We need 1,000 floors a year for a small, open robot. The floor lies on the ledges of two side members and carries a battery; a circuit board sits above it. Origin at the middle, x forward, y left.

- Space inside the frame: 200 long, 129 wide. Corner pieces start 2.5 above the ledges.
- The ledges reach 17 mm inward from each side.
- M3 threads in the ledges at x ±68, y ±56.
- Board spacers, 5 mm in diameter, stand on the ledges at x 5.5 and −56.5, y ±56. The floor has to keep them in place.
- Battery pillars, with M3 threads, at x 20 and 61, y 15 and −25.
- A knock makes the 120 g pack, 34 mm wide, press down with 24 N.
- Bare solder joints hang above the floor.

Bare joints above call for an insulating sheet, so I choose 2 mm smoked acrylic. A laser cuts outline and holes in one pass, without tooling.

The plan is 199 × 128.7 mm, which leaves 0.5 mm at each end and 0.15 mm at each side. The sheet spans 95 mm between the ledges. If a strip only as wide as the pack took the whole knock at its middle, it would see 24 × 95/4 = 570 N mm, or about 25 MPa. Acrylic breaks at around 70 MPa.

All threads stay in the neighbours, and the screws pass through 3.4 mm holes. The spacers drop through 5.2 mm holes: the floor locates them, while the board's weight and screw force go straight to the metal ledges.

The model, in OpenSCAD:

```openscad
// Floor.

$fn = 96;

M3_CLEAR = 3.4;
PLATE_L = 199;
PLATE_W = 129;
PLATE_R = 5;
ACRYLIC_T = 2;
FLOOR_PLAY = 0.3;
POST_Y = 56;
FIXING_X = 68;  // floor screws
BOARD_X = -25.5;  // of its middle, on the floor
BOARD_HOLE_Y = 31;
SPACER_D = 5;
SPACER_PLAY = 0.2;
BATTERY_X = 40.5;
BATTERY_Y = -5;
STRIP_HOLES = 41;
STRIP_PITCH = 40;
CORNERS = [[1, 1], [-1, 1], [-1, -1], [1, -1]];  // front left, rear left, rear right, front right
BOARD_FIXINGS = [for (c = CORNERS) [BOARD_X + c[0] * BOARD_HOLE_Y, c[1] * POST_Y]];
FLOOR_FIXINGS = [for (c = CORNERS) [c[0] * FIXING_X, c[1] * POST_Y]];
STRIP_FIXINGS = [for (c = CORNERS) [BATTERY_X + c[0] * STRIP_HOLES / 2, BATTERY_Y + c[1] * STRIP_PITCH / 2]];

module rounded_rectangle(l, w, r) {
    offset(r = r)
        square([l - 2 * r, w - 2 * r], center = true);
}

module holes(positions, d) {
    for (p = positions)
        translate(p)
            circle(d = d);
}

module floor_plate() {
    linear_extrude(height = ACRYLIC_T)
        difference() {
            rounded_rectangle(PLATE_L, PLATE_W - FLOOR_PLAY, PLATE_R);
            holes(concat(FLOOR_FIXINGS, STRIP_FIXINGS), M3_CLEAR);
            holes(BOARD_FIXINGS, SPACER_D + SPACER_PLAY);
        }
}

floor_plate();
```
